This cross member joins two switchboard uprights and carries busbar carriers on its front face. We need 3,000 a year, without special tooling.

Datum: midspan, mid-height, on the uprights' front plane.

- **Uprights:** M6 screws with 11.5 mm collars enter from the front at x ±237.5, y +12.5. Inner edges are at x ±229.5, radius 3 mm.
- **Carriers:** on the datum plane, fixings at y ±12.5. M6 thread-forming screws (5.4 mm pilot holes) go at x ±12.5, then every 25 to ±212.5. Cage nuts (9.5 mm squares, 1.7 to 2.6 mm sheet) go every 25 from x = 0, to ±200 above and ±175 below. Below, x ±200 takes screws. Rigid carriers bridge this member and a second one, and keep both from twisting. Each carrier holds all bars in one insulator, within which their short-circuit forces cancel; single-pole insulators must not stand directly on the member.
- **Load at midspan, lower row:** 200 N down and 75 N fore or aft. Sag under 1 mm, no permanent set.
- **Room:** 550 long, 55 high, 15 behind the datum plane, 3 in front.

Dry indoor air; earthed through its fixings.

The fore-and-aft load governs, because a flat strip thin enough for cage nuts is far too limp. I fold an open-backed channel from 2 mm sheet, 48 mm high and 13 mm deep. At the squares, bending sag is 75 × 475³ / (48 × 210,000 × 1,460) = 0.55 mm, before twist.

Pre-galvanised DX51D keeps a conducting surface without paint or later plating. The blank is turret-punched, then bent on a brake with a 2 mm inside radius to spare the zinc.

The channel stops at 448 mm, inside the 459 mm opening. A 21 mm wide tab at each end steps forward 2 mm, so its rear face seats on the upright while the web lies flush. The 16 degree ramp is 7.3 mm long, so its first bend clears the shoulder of a 10 mm V-die. The tab is flat from 5.6 mm inboard of its hole; the upright's seat ends at 5 mm. Holes of 7 mm let the M6 screws float.

CAD program (FreeCAD, mm):

```python
"""Rail, drawn front face up: Z points forward and Y points up the switchboard.

The brief's datum plane is at z = HEIGHT. The far row is the upper one, the near row the lower.
"""

import math

import FreeCAD as App
import Part
from FreeCAD import Vector

THICKNESS = 2
BEND_RADIUS = 2
CHANNEL_LENGTH = 448
WIDTH = 48
HEIGHT = 13
CORNER_RADIUS = 3
PITCH = 25
ROW_Y = PITCH / 2
SQUARE = 9.5  # takes M6 cage nuts, as in IEC 60297 racks
PILOT_D = 5.4  # DIN 7500 pilot for M6 thread-forming screws in 2 mm steel
PILOTS = 18
FAR_SQUARES = PILOTS - 1
NEAR_SQUARES = FAR_SQUARES - 2
END_PILOT_SPAN = (FAR_SQUARES - 1) * PITCH  # near row: round holes in place of the end squares
LENGTH = 491
FIXING_SPAN = 19 * PITCH
FIXING_D = 7  # ISO 273 coarse clearance for M6
TAB_WIDTH = 21
TAB_FAR_Y = 19.5
JOGGLE_X = 224.5
JOGGLE_RISE = THICKNESS  # the tabs' undersides lie level with the web's face
JOGGLE_ANGLE = 16
JOGGLE_RUN = JOGGLE_RISE / math.tan(math.radians(JOGGLE_ANGLE))


def round_topped_box(width, height, radius):
    """Box along the channel, standing on z = 0, with its long top edges rounded."""
    box = Part.makeBox(CHANNEL_LENGTH, width, height, Vector(-CHANNEL_LENGTH / 2, -width / 2, 0))
    edges = [
        e for e in box.Edges
        if abs(e.CenterOfMass.x) < 1e-6 and abs(e.CenterOfMass.z - height) < 1e-6
    ]
    return box.makeFillet(radius, edges)


def row(pitch, count):
    """X positions of a row of holes centred on the rail."""
    return [(i - (count - 1) / 2) * pitch for i in range(count)]


# Channel, open side down
web_z = HEIGHT - THICKNESS
channel = round_topped_box(WIDTH, HEIGHT, BEND_RADIUS + THICKNESS).cut(
    round_topped_box(WIDTH - 2 * THICKNESS, web_z, BEND_RADIUS)
)
corners = [
    e for e in channel.Edges
    if abs(e.CenterOfMass.z) < 1e-6 and abs(e.Length - THICKNESS) < 1e-6
]
channel = channel.makeFillet(CORNER_RADIUS, corners)

# Joggled tabs
miter = THICKNESS / 2 * math.tan(math.radians(JOGGLE_ANGLE / 2))
profile = [
    (CHANNEL_LENGTH / 2, web_z),
    (JOGGLE_X + miter, web_z),
    (JOGGLE_X + JOGGLE_RUN + miter, web_z + JOGGLE_RISE),
    (LENGTH / 2, web_z + JOGGLE_RISE),
    (LENGTH / 2, HEIGHT + JOGGLE_RISE),
    (JOGGLE_X + JOGGLE_RUN - miter, HEIGHT + JOGGLE_RISE),
    (JOGGLE_X - miter, HEIGHT),
    (CHANNEL_LENGTH / 2, HEIGHT),
]
points = [Vector(x, TAB_FAR_Y, z) for x, z in profile]
tab = Part.Face(Part.makePolygon(points + points[:1])).extrude(Vector(0, -TAB_WIDTH, 0))
inside_bends = (profile[2], profile[6])
outside_bends = (profile[1], profile[5])
for bends, radius in ((inside_bends, BEND_RADIUS), (outside_bends, BEND_RADIUS + THICKNESS)):
    edges = [
        e for e in tab.Edges
        if abs(e.Length - TAB_WIDTH) < 1e-6
        and any(
            abs(e.CenterOfMass.x - x) < 1e-4 and abs(e.CenterOfMass.z - z) < 1e-4
            for x, z in bends
        )
    ]
    tab = tab.makeFillet(radius, edges)
rail = channel.fuse([tab, tab.mirror(Vector(0, 0, 0), Vector(1, 0, 0))]).removeSplitter()

# Both hole rows, and the fixing holes in line with the far one
depth = THICKNESS + JOGGLE_RISE
round_holes = [(x, y, PILOT_D) for x in row(PITCH, PILOTS) for y in (-ROW_Y, ROW_Y)]
round_holes += [(x, ROW_Y, FIXING_D) for x in row(FIXING_SPAN, 2)]
round_holes += [(x, -ROW_Y, PILOT_D) for x in row(END_PILOT_SPAN, 2)]
square_holes = [(x, ROW_Y) for x in row(PITCH, FAR_SQUARES)]
square_holes += [(x, -ROW_Y) for x in row(PITCH, NEAR_SQUARES)]

holes = [Part.makeCylinder(d / 2, depth, Vector(x, y, web_z)) for x, y, d in round_holes]
holes += [
    Part.makeBox(SQUARE, SQUARE, depth, Vector(x - SQUARE / 2, y - SQUARE / 2, web_z))
    for x, y in square_holes
]

result = rail.cut(holes)
Part.show(result)
```
